This part carries a 1.6 kg smell detector on a wall; 100 a year. Heights start at the wall, radii at the centre, angles at the right with 90° up. A steel plate of radius 46, 4 mm thick, has three 14 mm lugs reaching radius 50.5 at 90, 215 and 325°, undersides 2.5 high. An M3 screw at radius 41.5, 150°, pins the two. A clear hood of bore radius 65 twists on by 20°: four grooves from 45°, 5.7 to 9 high, radius 68; four 6 mm notches from 0°. The hood's inner dome, 1.6 mm thick and 64.6 in outer radius, comes down to 16.5 round this part's spigot. Inside sit a 94 mm board at height 10, a ring board at 6.8 whose sixteen lamps shine outward, an M8 power socket 22 below centre, and a deck at 22 on M3 screws at radius 56.5 (22.5, 157.5, 247.5, 292.5°). Air from eight channels in the hood's bore, 11.5 to 16.5 high, goes to a 5 mm riser at radius 56.5, 112.5°. The hood's rim may be pulled with 100 N at radius 125.

So many bosses, windows and undercuts in one ring suit sintered PA12, printed on its foot. Epoxy paint seals it, because the sample air runs through a groove in its wall, 3.8 mm high, and bare nylon holds odours.

Six channels take the plate's lugs with a 20° turn. With three lugs the pull puts about 160 N on the worst, and the 2.2 mm lip under it sees 6 x 160 x 2.9 / (14 x 2.2²) = 41 MPa. Nylon fails near 45, and a tenth in hand is too little for a hood that hands pull. So the plate's designer is asked for three more lugs of the same size, at 33, 170 and 256°; their channels are in this part. The worst lug then takes about 85 N, and its lip 6 x 85 x 2.9 / (14 x 2.2²) = 22 MPa. A plate with three lugs still fits, but mustn't be used. Six lugs never bear quite evenly, so this lip still needs a proof test. From 355 to 19° the slot of one of the hood's arms parts the floor from the wall, so no lug belongs there.

The floor is 1.5 mm thick inside the foot. Between foot and wall that would fail: there it is 9.1 wide, and even held at both edges, with the 160 N spread over about 32 mm, it would see 6 x 160 x 4.55 / (32 x 1.5²) = 61 MPa. So it is 3.5 thick there, with its underside at 2.3 instead of 4.3 and the slots of the hood's two arms cut through it. The wall, 1.6 thick, can't hold the edge of so thick a floor, so only the foot counts: 6 x 160 x 9.1 / (32 x 3.5²) = 22 MPa, even with three lugs. Beside the lug at 170° the other arm's slot leaves about 21 of the 32 mm, which makes 6 x 85 x 9.1 / (21 x 3.5²) = 18 MPa. The channels hollow the foot that holds this floor, so the proof test is a pull at the hood's rim, which loads lip and floor together.

Four lugs, 6 to 9 mm high, hold the hood. Two arms cut into the wall carry teeth for its notches. Each arm is 2.5 mm thick, bends over 20 mm and gives way by 1.2, a strain of 1.5 x 2.5 x 1.2 / 20² = 1.1%, which nylon stands again and again. Sixteen windows, 8 x 3 mm, let the lamps shine into the hood.

The model, in CadQuery:

```python
"""Base."""

import math
import cadquery as cq


def polar(radius, *angles):
    return [(radius * math.cos(math.radians(a)), radius * math.sin(math.radians(a))) for a in angles]


def both_sides(x, y):
    return [(-x, y), (x, y)]


BORE_R = 65
JOINT_Z = 16.5  # the shoulder under the hood's dome, level with the top of the hood's air channels
HOOD_LUG_ANGLES = (45, 135, 225, 315)
HOOD_PLAY = 0.3
HOOD_LUG_Z, HOOD_SLOT_R, HOOD_SLOT_D, HOOD_LUG_HALF = (6, 9), 62, 12, 2.5
DETENT_TURNS = (90, 270)  # from the -y side, so that they lie left and right and bear none of the hood's weight
DETENT_X, DETENT_Y, DETENT_R, DETENT_T, DETENT_Z = (-4, 20), -57.5, 64.5, 2.5, (2, 6.9)  # an arm of the base, from its tip to its root
TOOTH_R = 66.2
TOOTH_TOP = 9.6
TOOTH_RAMP = 3
TOOTH_FLANK = 40
NOTCH_W = 6
PLAY, SLIDE_PLAY, DOME_PLAY = 0.2, 0.3, 0.4  # a side, for sintered nylon: pushed in, sliding, and over the dome's width
DOME_WALL = 1.6
DOME_R = BORE_R - DOME_PLAY
FOOT_R, FOOT_ROUND = 54, 1.5
BASE_R, BASE_INNER_R = BORE_R - 0.3, 59
SPIGOT_R = DOME_R - DOME_WALL - 0.3
FLOOR_Z, FLOOR_TOP = 4.3, 5.8
OUTER_FLOOR_Z = 2.3  # from foot to wall the floor is thicker, since it carries the pull at the hood
GROOVE_R, GROOVE_Z = 60.5, (11.4, 15.2)  # gathers the air of the eight channels
BOSS_D = 8
PLATE_R = 46
LUG_ANGLES, LUG_W, LUG_TIP, LUG_RISE = (33, 90, 170, 215, 256, 325), 14, 50.5, 2.5  # six, to halve the load on a lip
BAYONET_TURN, LUG_ENTRY = 20, 0.8
WALL_LOCK_R = 41.5
WALL_LOCK_ANGLE = 150
WALL_LOCK_Z = 21
WALL_LOCK = polar(WALL_LOCK_R, WALL_LOCK_ANGLE)[0]
JACK_AT = (0, -22)  # DC plug 5.5 x 2.1, reached through the wall plate
RISER_ANGLE = 112.5
RISER_R = 56.5
RISER_BORE = 5
RISER_D = 11
RISER = polar(RISER_R, RISER_ANGLE)[0]
SPONGE_GAP = 2
PILOT_D = 1.7
MAIN_Z = 10
MAIN_SCREWS = both_sides(17, 20) + both_sides(27, -27)
LIGHT_Z = 6.8
LIGHT_SCREWS = polar(52, 45, 135, 270)
LAMPS = 16
LAMP_ANGLES, WINDOW_W, WINDOW_Z = [(k + 0.5) * 360 / LAMPS for k in range(LAMPS)], 8, (7, 10)
DECK_Z = 22
DECK_T = 2
DECK_TOP = DECK_Z + DECK_T
DECK_ANGLES, DECK_SCREW_R = (22.5, 157.5, 247.5, 292.5), 56.5
DECK_SCREWS, DECK_KEY_W = polar(DECK_SCREW_R, *DECK_ANGLES), 6
CLEAR = {1.6: 1.8, 2: 2.4, 3: 3.4}
INSERT_L = {2: 3, 3: 4}


def around(body, turns):
    """Copies of a body, turned to those angles about the z axis."""
    copies = cq.Workplane("XY")
    for a in turns:
        copies.add(body.rotate((0, 0, 0), (0, 0, 1), a))
    return copies.combine()


def rod(d, z0, z1, at=((0, 0),)):
    """Bosses, or holes, from z0 to z1."""
    return cq.Workplane("XY", origin=(0, 0, z0)).pushPoints(list(at)).circle(d / 2).extrude(z1 - z0)


def slab(x, y, z, turns=(0,)):
    """A pad, or a pocket, over the ranges x, y and z, repeated at angles about the z axis."""
    block = cq.Workplane("XY").box(x[1] - x[0], y[1] - y[0], z[1] - z[0], centered=False)
    return around(block.translate((x[0], y[0], z[0])), turns)


def turned(points):
    """A half section (radius, z), revolved."""
    return cq.Workplane("XZ").polyline(points).close().revolve(360, (0, 0, 0), (0, 1, 0))


def prism(points, plane, start, end):
    """A polygon on that plane, extruded from start to end along its normal."""
    return cq.Workplane(plane).workplane(offset=start).polyline(points).close().extrude(end - start)


def insert_holes(size, face, at):
    """Holes for heat-set inserts, 1.5 deeper than the insert."""
    return rod(size + 1, face, face - (INSERT_L[size] + 1.5), at)


def span(half):
    return (-half, half)


def hood_lugs():
    """A round-ended arc at each of the hood's lugs, cut off within the base's wall."""
    width = HOOD_SLOT_D - 2 * HOOD_PLAY
    angles = (-HOOD_LUG_HALF, 0, HOOD_LUG_HALF)
    inner = polar(HOOD_SLOT_R - width / 2, *angles)
    outer = polar(HOOD_SLOT_R + width / 2, *angles)
    lug = (
        cq.Workplane("XY", origin=(0, 0, HOOD_LUG_Z[0]))
        .moveTo(*inner[0])
        .threePointArc(inner[1], inner[2])
        .tangentArcPoint(outer[2], relative=False)
        .threePointArc(outer[1], outer[0])
        .tangentArcPoint(inner[0], relative=False)
        .close()
        .extrude(HOOD_LUG_Z[1] - HOOD_LUG_Z[0])
        .faces("|Z").edges().chamfer(0.4)
        .cut(rod(2 * (BASE_R - DOME_WALL / 2), *HOOD_LUG_Z))
    )
    return around(lug, HOOD_LUG_ANGLES)


def hood_detent():
    """An arm in the base's wall, on the -y side. Its tooth has a ramp on top for the hood going on, and a flank each way for its turn.
    The flanks run down into the arm, so the notch's edge meets a slope wherever the hood lies in its play."""
    (tip, root), half, inner = DETENT_X, NOTCH_W / 2 - 0.25, DETENT_R - DETENT_T
    slope = math.tan(math.radians(TOOTH_FLANK))
    crest, foot = half - (TOOTH_R - BORE_R) / slope, BORE_R + (tip + half) * slope
    tooth = prism(
        [(tip, -inner), (tip, -foot), (-crest, -TOOTH_R), (crest, -TOOTH_R), (-tip, -foot), (-tip, -inner)],
        "XY", DETENT_Z[0], TOOTH_TOP,
    ).cut(prism([(0.2 - BASE_R, TOOTH_TOP), (-TOOTH_R, TOOTH_TOP), (-TOOTH_R, TOOTH_TOP - TOOTH_RAMP)], "YZ", -NOTCH_W, NOTCH_W))
    return (
        rod(2 * DETENT_R, *DETENT_Z)
        .cut(rod(2 * inner, *DETENT_Z))
        .intersect(slab((tip, root + 6), (-BORE_R, 0), DETENT_Z))
        .union(tooth)
    )


socket_r, skin_r, shelf_z = PLATE_R + 0.4, BASE_R - DOME_WALL, GROOVE_Z[0] - 1.2
lug_x, side, lip_z = (PLATE_R - 2, LUG_TIP + 0.8), LUG_W / 2 + 0.05, LUG_RISE - SLIDE_PLAY
window = [(-side, 0), (side + LUG_ENTRY, 0), (side + LUG_ENTRY, lip_z - 0.6), (side + LUG_ENTRY + 1, lip_z), (-side, lip_z)]

base = turned([
    (0, FLOOR_Z), (socket_r, FLOOR_Z), (socket_r, 0.5), (socket_r + 0.5, 0), (FOOT_R, 0), (FOOT_R, OUTER_FLOOR_Z),
    (BASE_R, OUTER_FLOOR_Z), (BASE_R, JOINT_Z - 0.3), (BASE_R - 0.3, JOINT_Z), (SPIGOT_R, JOINT_Z), (SPIGOT_R, DECK_Z - 0.8),
    (SPIGOT_R - 0.8, DECK_Z), (BASE_INNER_R, DECK_Z), (BASE_INNER_R, shelf_z), (skin_r, shelf_z), (skin_r, FLOOR_TOP), (0, FLOOR_TOP),
])
base = base.faces("<Z").edges(cq.selectors.RadiusNthSelector(-1)).fillet(FOOT_ROUND)

# bayonet: a channel over each lip, and the window by which the lug comes in
base = (
    base
    .cut(slab(lug_x, span(side), (lip_z, FLOOR_Z), [a - k * BAYONET_TURN / 2 for a in LUG_ANGLES for k in range(3)]))
    .cut(around(prism(window, "YZ", *lug_x), [a - BAYONET_TURN for a in LUG_ANGLES]))
    .union(rod(BOSS_D, FLOOR_TOP, WALL_LOCK_Z, [WALL_LOCK]))
    .cut(rod(CLEAR[3], 0, WALL_LOCK_Z, [WALL_LOCK]))
    .cut(insert_holes(3, WALL_LOCK_Z, [WALL_LOCK]))
)

# the hood's lugs, each with a pad behind the wall, and its detents
base = (
    base
    .union(hood_lugs())
    .union(slab((BASE_INNER_R + 0.5, skin_r + 0.5), span(7), (FLOOR_TOP, shelf_z), HOOD_LUG_ANGLES))
    .cut(slab((DETENT_X[0] - 1.2, DETENT_X[1]), (-BORE_R, DETENT_Y), (OUTER_FLOOR_Z, shelf_z), DETENT_TURNS))
    .union(around(hood_detent(), DETENT_TURNS))
)

# bosses for chassis, boards and the riser
base = (
    base
    .union(rod(BOSS_D, FLOOR_TOP, DECK_Z, DECK_SCREWS))
    .union(rod(RISER_D, FLOOR_TOP, DECK_Z, [RISER]))
    .union(rod(5.4, FLOOR_TOP, MAIN_Z, MAIN_SCREWS))
    .union(rod(5.4, FLOOR_TOP, LIGHT_Z, LIGHT_SCREWS))
    .union(slab((BASE_INNER_R, SPIGOT_R - 1), span(DECK_KEY_W / 2), (DECK_Z, DECK_TOP), [0, 180]))
    .cut(insert_holes(3, DECK_Z, DECK_SCREWS))
    .cut(rod(PILOT_D, MAIN_Z, MAIN_Z - 6, MAIN_SCREWS))
    .cut(rod(PILOT_D, LIGHT_Z, LIGHT_Z - 5.9, LIGHT_SCREWS))
    .cut(rod(8.3, FLOOR_Z, FLOOR_TOP, [JACK_AT]))
)

# air: ring groove, its window into the riser, and the gasket's seat
base = (
    base
    .cut(turned([(GROOVE_R, GROOVE_Z[0]), (BORE_R, GROOVE_Z[0]), (BORE_R, GROOVE_Z[1]), (GROOVE_R, GROOVE_Z[1])]))
    .cut(rod(RISER_BORE, GROOVE_Z[0], DECK_Z, [RISER]))
    .cut(slab((RISER_R, BASE_R), span(RISER_BORE / 2), GROOVE_Z, [RISER_ANGLE]))
    .cut(slab((RISER_R - RISER_D, BASE_R), span(RISER_D / 2 + PLAY), (DECK_Z - SPONGE_GAP, DECK_Z), [RISER_ANGLE]))
)

# windows for the light ring
base = base.cut(slab((BASE_INNER_R, BORE_R), span(WINDOW_W / 2), WINDOW_Z, LAMP_ANGLES))

result = base
```
